The turning heart of a wheel motor: ten radial pistons drive it round inside a cam. Radii run from the shaft's axis, heights from the pistons' plane, in mm.

- Pistons: 39.96 across at the foot, 43.96 from 13.5 below the roller's axis; foot 42.5 below it, seal groove 37.3 to 40.5. A bush reaches 16.54 below.
- Roller 30 x 44, ends guided here. Its axis works at radius 111 to 127 and must rest at 110.
- Pistons stay in when the block is lifted out. Each has a 4 mm slot, 14.5 aside, for a 3 mm pin; it runs from 11.5 to 33 below the roller's axis, with its floor at +10.
- Shaft spline: module 2, 42 teeth, 25°, tips 88.
- Valve face at +33.5, with sixteen 11.1 openings on a 112 circle.
- At −31, a shim 114 across; a retainer 100 across stands 11.5 into the block.
- Chamber radius 128.
- 350 bar; 28 kN side force a piston; 8,960 N m.
- 3,000 a year.

High pressure, sliding bores and a torque-carrying spline call for forged 42CrMo4, nitrided, with ground bores and a lapped valve face.

The floors sit at radius 67.5, where a piston foot rests with its roller at 110. That leaves a web of only 3.4 mm between neighbouring bores, the block's weak spot.

Each bore is stepped. The 40 mm part seals up to radius 91, 1.3 mm beyond the seal's furthest travel. The 44 mm guide takes the side force up to 122, and its mouth is eased so that the edge carries nothing. Recesses 44.4 mm long guide the roller ends. Their floor at 93 clears the resting bush by 0.46 mm.

The feed holes are 11.1 mm, so at dead centre each overlaps both valve openings by about 0.1 mm and no oil is trapped. A recess 12.5 mm deep encloses the retainer without pressing on it. Small holes take the stop pins, and two M8 threads lift the block.

The model, in FreeCAD:

```python
"""Cylinder block."""

from math import acos, cos, degrees, pi, radians, sin, tan

import FreeCAD as App
import Part
from FreeCAD import Vector

EDGE = 1
MODULE = 2
TEETH = 42
PRESSURE_ANGLE = 25
SPLIT_R = 50
SPLIT_T = 11.5
SPLIT_PLAY = 0.15
PISTONS = 10
BORE = 40
GUIDE_D = 44
BLOCK_R, BLOCK_T, BORE_FLOOR = 125, 62, 67.5
BORE_END, LEAD_IN = 91, 25  # lead-in for the piston seal, ISO 7425-1
GUIDE_END, MOUTH_RELIEF = 122, 0.4  # the guide's mouth is eased, so that its edge carries nothing
RUN_OUT_D, RUN_OUT_W = 40.3, 2  # undercut that wheel and piston overrun into
RECESS_W, RECESS_L, RECESS_CORNER, RECESS_FLOOR = 32.5, 44.4, 3.5, 93  # roller guides; their floor clears a seated piston's shell
WELL_D, WELL_FLOOR, FEED_R = 14, 54, 56
FEED_D = 11.1  # 0.1 of underlap, so that no cylinder is ever shut
LAND_W, LAND_H = 17, 2.5  # valve face
STOP_D = 3
STOP_AT = 96.5
STOP_ASIDE = 14.5
STOP_TIP = 10.5
LIFT_D, LIFT_CORE, LIFT_TAP, LIFT_DRILL, LIFT_R = 8, 6.8, 15, 19, 110  # two lifting threads
SPLINE_R, SPLINE_TIP = MODULE * TEETH / 2, MODULE * (TEETH + 2) / 2
SPLINE_BORE_R = SPLINE_R - 0.6 * MODULE
KEEPER_R = SPLIT_R + SPLIT_PLAY
BLOCK_SPLINE = (SPLINE_BORE_R - 0.1, SPLINE_TIP + 0.3, 0)
LEAD_IN_R = BORE / 2 + (RECESS_FLOOR - BORE_END) * tan(radians(LEAD_IN))
PISTON_ANGLES = [360 / PISTONS * k for k in range(PISTONS)]
Z = Vector(0, 0, 1)


def polar(r, angle):
    return r * cos(radians(angle)), r * sin(radians(angle))


LIFT_XY = [polar(LIFT_R, a) for a in (90, 270)]


def spline_flanks(root, tip, thicker):
    """Three points on each involute flank, in order round the shaft."""
    base = SPLINE_R * cos(radians(PRESSURE_ANGLE))
    involute = lambda r: tan(acos(base / r)) - acos(base / r)
    half = lambda r: degrees((pi * MODULE / 2 + thicker) / (2 * SPLINE_R) + involute(SPLINE_R) - involute(r))
    return [[polar(r, 360 / TEETH * k - side * half(r)) for r in (root, SPLINE_R, tip)[::side]] for k in range(TEETH) for side in (1, -1)]


def spline_section(root, tip, thicker):
    flanks = [[Vector(x, y, 0) for x, y in flank] for flank in spline_flanks(root, tip, thicker)]
    edges = []
    for flank, following in zip(flanks, flanks[1:] + flanks[:1]):
        edges.append(Part.Arc(*flank).toShape())
        edges.append(Part.makeLine(flank[-1], following[0]))
    return Part.Face(Part.Wire(edges))


def turned(points):
    """A half section of (r, z), revolved about Z."""
    corners = [Vector(r, 0, z) for r, z in points]
    return Part.Face(Part.makePolygon(corners + corners[:1])).revolve(Vector(0, 0, 0), Z, 360)


def band(inner, outer, low, high):
    return [(inner, low), (outer, low), (outer, high), (inner, high)]


def point_length(d, angle):
    return d / 2 / tan(radians(angle / 2))


def drilled(d, depth, thread_d=0, thread_depth=0, point=118):
    """A blind hole down from z = 0 with its point, and its thread if it is tapped."""
    mouth = [(thread_d / 2, 0), (thread_d / 2, -thread_depth), (d / 2, -thread_depth)] if thread_d else [(d / 2, 0)]
    return turned([(0, 0), *mouth, (d / 2, -depth), (0, -depth - point_length(d, point))])


def cylinder_profile():
    """From the floor: run-out, bore, the seal's lead-in, and the guide with its eased mouth."""
    r, guide = BORE / 2, GUIDE_D / 2
    outside = 2 * BLOCK_R - GUIDE_END  # the mouth's taper runs on past the rim, to twice its length
    return [(0, BORE_FLOOR), (RUN_OUT_D / 2, BORE_FLOOR), (RUN_OUT_D / 2, BORE_FLOOR + RUN_OUT_W), (r, BORE_FLOOR + RUN_OUT_W),
            (r, BORE_END), (LEAD_IN_R, RECESS_FLOOR), (guide, RECESS_FLOOR), (guide, GUIDE_END),
            (guide + 2 * MOUTH_RELIEF, outside), (0, outside)]


def around(tool):
    """One copy of the tool for each piston."""
    return [tool.rotated(Vector(0, 0, 0), Z, a) for a in PISTON_ANGLES]


def radial(tool):
    """A tool that stands along Z, laid along X with its own x along Y, for each piston."""
    return around(tool.rotated(Vector(0, 0, 0), Vector(1, 1, 1), 120))


KEEPER = [(KEEPER_R + EDGE, 0), (KEEPER_R, EDGE), (KEEPER_R, SPLIT_T + EDGE), (SPLINE_BORE_R + 3 * EDGE, SPLIT_T + EDGE),
          (SPLINE_BORE_R, SPLIT_T + 3 * EDGE)]  # the block's recess round the half rings, and the splines' lead-in

side = BLOCK_T / 2
block = turned([*[(r, z - side) for r, z in KEEPER[::-1]], (BLOCK_R - EDGE, -side), (BLOCK_R, EDGE - side),
                (BLOCK_R, side - EDGE), (BLOCK_R - EDGE, side), (SPLINE_BORE_R, side)])
land = turned(band(FEED_R - LAND_W / 2, FEED_R + LAND_W / 2, side, side + LAND_H))
block = block.fuse(land).removeSplitter()

splines = spline_section(*BLOCK_SPLINE).translated(Vector(0, 0, -side)).extrude(Vector(0, 0, BLOCK_T))
block = block.cut(splines)

# the cylinder's seam is turned to where the roller guides' recess takes it away
cylinder = turned(cylinder_profile()).rotated(Vector(0, 0, 0), Z, 60)
block = block.cut(radial(cylinder))
# the well's seam lies underneath, clear of the feed hole
well = drilled(WELL_D, BLOCK_R - WELL_FLOOR).translated(Vector(0, 0, BLOCK_R)).rotated(Vector(0, 0, 0), Z, -90)
block = block.cut(radial(well))

recess = Part.makeBox(RECESS_W, RECESS_L, BLOCK_R - RECESS_FLOOR, Vector(-RECESS_W / 2, -RECESS_L / 2, RECESS_FLOOR))
recess = recess.makeFillet(RECESS_CORNER, [e for e in recess.Edges if e.BoundBox.ZLength > 1])
block = block.cut(radial(recess)).removeSplitter()

feed = drilled(FEED_D, side + LAND_H).translated(Vector(FEED_R, 0, side + LAND_H))
block = block.cut(around(feed))

stop = Part.makeCylinder(STOP_D / 2, side - STOP_TIP, Vector(STOP_AT, -STOP_ASIDE, STOP_TIP))
block = block.cut(around(stop))
lift = drilled(LIFT_CORE, LIFT_DRILL, LIFT_D, LIFT_TAP)
block = block.cut([lift.translated(Vector(x, y, side)) for x, y in LIFT_XY])

result = block.removeSplitter()
Part.show(result)
```
